One of these stands on each side of a quadcopter's camera and lets the pilot set its tilt from level to 45 degrees. Use x along the craft from its centre, with the nose toward -x, and height from the floor plate's top. The 2 mm floor has slots 3.96 mm long at x -47.6 and -30; the roof's underside is held at 26 mm by posts, and the 1.5 mm roof has 5.1 mm slots at x -45.6 and -32.6. All slots are 1.75 mm wide. The posts leave the plate room from x -50.9 to -26.5, and the front two stand 19.5 mm apart. The camera is 19 mm high and wide, up to 14 mm deep, with an M2 screw in each side; its weight in 10 g turns is the only load. It mustn't rattle. Make 2,000 a year, cheaply.

The load is tiny, so 1.5 mm phenolic laminate is enough, and it fits the slots with 0.25 mm to spare. That play would rattle, so the plate is held in two other ways. The lower tabs are 4 mm long, a push fit in the 3.96 mm slots, and the body is 26.04 mm high, so the roof's screws pinch its shoulders. Round reliefs at the tab roots let the shoulders seat, and 0.3 mm chamfers lead the tabs in.

Two curved slots, 2.2 mm wide, take the M2 screws. The front end of the longer one is 13.3 mm up, near mid-height. A 19 x 14 mm body turning there about its middle sweeps an 11.8 mm radius, which clears both floor and roof. It reaches forward between the front posts, with 0.25 mm to spare on each side. The plate is 23.5 mm long, to stand between the posts, and has a 7.4 mm wide notch in its lower edge.

CAD program (build123d, mm):

```python
"""Camera plate. Lies flat: x as on the frame, y the height over the lower plate."""

from build123d import *

MAIN_T = 2
TOP_T = 1.5
CAMERA_T = 1.5
FRONT_STANDOFF_L = 26
M2_CLEAR = 2.2
LEAD_IN = 0.3
CAMERA_X0 = -50.6
CAMERA_X1 = -27.1
CAMERA_PINCH = 0.04  # the shoulders stand proud of the standoffs, so that the top plate's screws clamp them
CAMERA_H = FRONT_STANDOFF_L + CAMERA_PINCH
TOP_TABS = ((-45.6, -32.6), 5, 0.1)  # places along x, length, and the slot's play along it
LOWER_TABS = ((-47.6, -30), 4, -0.04)  # a push fit, which keeps the plates upright and still
TAB_ROOT_R = 0.6  # relief where a tab leaves the plate's edge
TILT_CENTRE = (-40, 23.7)  # x, and height over the lower plate
TILT_SLOTS = [(7.3, 242, 268), (13, 233, 267)]  # radius, from and to in degrees; the long slot's front end lies at mid-height of the cage
NOTCH_X, NOTCH_W, NOTCH_H, NOTCH_R = -40, 7.4, 3.5, 3

with BuildPart() as plate:
    with BuildSketch() as blank:
        with Locations((CAMERA_X0, 0)):
            Rectangle(CAMERA_X1 - CAMERA_X0, CAMERA_H, align=Align.MIN)
        for (tabs_x, length, _), edge, tab in ((LOWER_TABS, 0, -MAIN_T), (TOP_TABS, CAMERA_H, FRONT_STANDOFF_L + TOP_T - CAMERA_H)):
            with Locations([(x, edge + tab / 2) for x in tabs_x]):
                Rectangle(length, abs(tab))
            with Locations([(x + side * (length / 2 + TAB_ROOT_R), edge) for x in tabs_x for side in (-1, 1)]):
                Circle(TAB_ROOT_R, mode=Mode.SUBTRACT)
        heights = blank.vertices().group_by(Axis.Y)
        chamfer(heights[0] + heights[-1], LEAD_IN)
        with Locations((NOTCH_X, 0)):
            RectangleRounded(NOTCH_W, 2 * NOTCH_H, NOTCH_R, mode=Mode.SUBTRACT)
        for radius, start, end in TILT_SLOTS:
            with BuildLine(mode=Mode.PRIVATE) as path:
                CenterArc(TILT_CENTRE, radius, start, end - start)
            SlotArc(path.wire(), M2_CLEAR, mode=Mode.SUBTRACT)
    extrude(amount=CAMERA_T)

result = plate.part
```
